A drone's rotor turns on two 6004 ball bearings in one bore. The nut on the shaft must clamp their inner rings firmly without squeezing the balls sideways. This part fills the space between the inner rings.

- Datum: the upper face of the lower bearing. The upper bearing starts 14 mm above it.
- Shaft: 20.01 mm.
- Inner rings: 27 mm outside.
- A fixed spacer with a 36 mm bore, also 14 mm long, stands between the outer rings.
- The part turns with the shaft at up to 1,800 rpm and carries the nut's clamping force besides up to 575 N of rotor lift.
- Spray mist may reach it.
- 80,000 a year.

Clamping force should run straight from ring to ring, so this is a plain tube with square ends, 14 mm long. Its length must match the outer spacer's: any difference would load the balls when the nut is tightened.

The 20.1 mm bore slides over the shaft with 0.09 mm to spare. The outside is 25.8 mm, inside the rings' 27 mm, so the part touches only what turns with it and stays 5 mm clear of the fixed spacer. That leaves a face of 205 mm². The lift adds under 3 MPa, and even 20 kN from the nut would give only 98 MPa.

Turning gives both end faces true to the bore. Stainless 420 is strong enough with a wide margin and stands the damp.

The model, in FreeCAD:

```python
"""Shaft spacer. The nut clamps both inner rings and this spacer against the rotor, so its force doesn't pass through the balls."""

import FreeCAD as App
import Part
from FreeCAD import Vector

BEARING_BORE = 20
BEARING_W = 12
BEARINGS_Z = (3, 29)


def tube(d, bore, z0, z1):
    outside = Part.makeCylinder(d / 2, z1 - z0, Vector(0, 0, z0))
    return outside.cut(Part.makeCylinder(bore / 2, z1 - z0, Vector(0, 0, z0)))


SPACER_LENGTH = BEARINGS_Z[1] - BEARINGS_Z[0] - BEARING_W
INNER_SPACER = (25.8, BEARING_BORE + 0.1)

spacer = tube(*INNER_SPACER, 0, SPACER_LENGTH)

result = spacer
Part.show(result)
```
